This piece sits on the rod of a stacker's lift cylinder and carries a cross shaft with two chain sheaves. 300 a year, indoors.

- Datum: z = 0 on the rod's end face, on the rod's axis.
- Rod: 49.96 mm across with a 2 mm chamfer, pushing up with at most 42 kN. It must be held from turning and slipping off.
- Shaft: 30 mm, along y at z = 72, also held. It hands nearly all of the push to the sheaves, whose near faces are at y = ±44 and need spacers.
- The mast's top tie rests on it at z = 130 and is lifted by it, with about 1 kN. Two M10 screws come down at y = ±20 and reach 13 mm in.
- A fixed wall stands at x = 65.
- The cylinder's head comes up to z = -107 when the rod is down.

Everything here is pushed together, so a plain block will do. I saw it from 70 mm square C45 bar, 160 mm long, and only the holes are worked.

The socket is 50.1 mm wide and 30 mm deep, so the rod slips in and its face carries the load: 42,000 / 1,660 = 25 MPa. At 70 mm the block keeps 10 mm of wall round it, and leaves 9 mm to each sheave for a spacer. The shaft's bore is 30.02 mm and presses with 42,000 / (30 × 70) = 20 MPa.

M8 threads from one side, at z = 72 and z = -15, take set screws that lock shaft and rod. Both bores have 1 mm lead-ins. The top face lies at z = 130 and has two M10 threads, 18 mm deep, so the tie is held down as well as lifted.

The model, in build123d:

```python
"""Crosshead."""

import math
from build123d import *

OUTER_TOP = 1345
INNER_TOP = OUTER_TOP
PLUNGER_D = 50
PLUNGER_TOP = 1215
CROSSHEAD, SOCKET_DEPTH, SOCKET_PLAY, SHAFT_D, SHAFT_PLAY, LEAD_IN = 70, 30, 0.1, 30, 0.02, 1
SHEAVE_R = 54
SHEAVE_Z = INNER_TOP - SHEAVE_R - 4
X, Y, Z = Vector(1, 0, 0), Vector(0, 1, 0), Vector(0, 0, 1)
CUT, SIDES = Mode.SUBTRACT, (-1, 1)
PITCH = {3: 0.5, 4: 0.7, 5: 0.8, 6: 1, 8: 1.25, 10: 1.5, 12: 1.75, 16: 2}
CORE = {3: 2.5, 4: 3.3, 5: 4.2, 6: 5, 8: 6.8, 10: 8.5, 12: 10.2, 16: 14}


def tan(angle):
    return math.tan(math.radians(angle))


def level(z):
    return Plane.XY.offset(z)


def facing(at, way, across=None):
    """A place at a point, with its z along way."""
    way = Vector(way)
    return Location(Plane(Vector(at), x_dir=across or (X if abs(way.X) < 1e-6 else Y if abs(way.Y) < 1e-6 else Z), z_dir=way))


def oblong(u0, u1, v0, v1, r=0):
    return [(u, v, r) if r else (u, v) for u, v in ((u0, v0), (u1, v0), (u1, v1), (u0, v1))]


def outline(plane, points):
    """A polygon on a plane; a third number rounds that corner."""
    with BuildSketch(plane) as sketch:
        Polygon(*[p[:2] for p in points], align=None)
        for p in points:
            if len(p) > 2:
                fillet(sketch.vertices().sort_by_distance((p[0], p[1], 0))[0], p[2])
    return sketch.sketch


def plate(plane, points, way, mode=Mode.ADD):
    extrude(outline(plane, points), way.length, dir=way.normalized(), mode=mode)


def block(x0, x1, y0, y1, z0, z1, r=0, mode=Mode.ADD):
    plate(level(z0), oblong(x0, x1, y0, y1, r), Z * (z1 - z0), mode)


def boss(points, way, d, length, mode=Mode.ADD):
    with Locations(*[facing(p, way) for p in points]):
        Cylinder(d / 2, length, align=(Align.CENTER, Align.CENTER, Align.MIN), mode=mode)


def drill(points, way, d, depth):
    boss(points, way, d, depth, CUT)


def turned(profile, places=(Location(),), mode=Mode.ADD):
    """A profile of (radius, z), revolved about z."""
    with BuildPart() as shape:
        revolve(outline(Plane.XZ, profile), Axis.Z)
    with Locations(*places):
        add(shape.part, mode=mode)


def blind(points, way, d, depth):
    """A drilled hole that ends in the drill's point."""
    turned([(0, 0), (d / 2, 0), (d / 2, depth), (0, depth + d / 2 / tan(59))], [facing(p, way) for p in points], CUT)


def tap(points, way, m, depth):
    """A blind thread, drilled three pitches deeper."""
    blind(points, way, CORE[m], depth + 3 * PITCH[m])
    drill(points, way, m, depth)


h, height, axis = CROSSHEAD / 2, INNER_TOP - PLUNGER_TOP, SHEAVE_Z - PLUNGER_TOP
with BuildPart() as head:
    block(-h, h, -h, h, -SOCKET_DEPTH, height)
    drill([(0, 0, 0)], -Z, PLUNGER_D + SOCKET_PLAY, SOCKET_DEPTH)
    drill([(0, -h, axis)], Y, SHAFT_D + SHAFT_PLAY, CROSSHEAD)
    chamfer([e for e in head.edges().filter_by(GeomType.CIRCLE) if e.arc_center.Z < -1 or e.arc_center.Y > 1], LEAD_IN)
    tap([(0, s * 20, height) for s in SIDES], -Z, 10, 18)
    drill([(-h, 0, axis), (-h, 0, -SOCKET_DEPTH / 2)], X, 8, h)

result = head.part
```
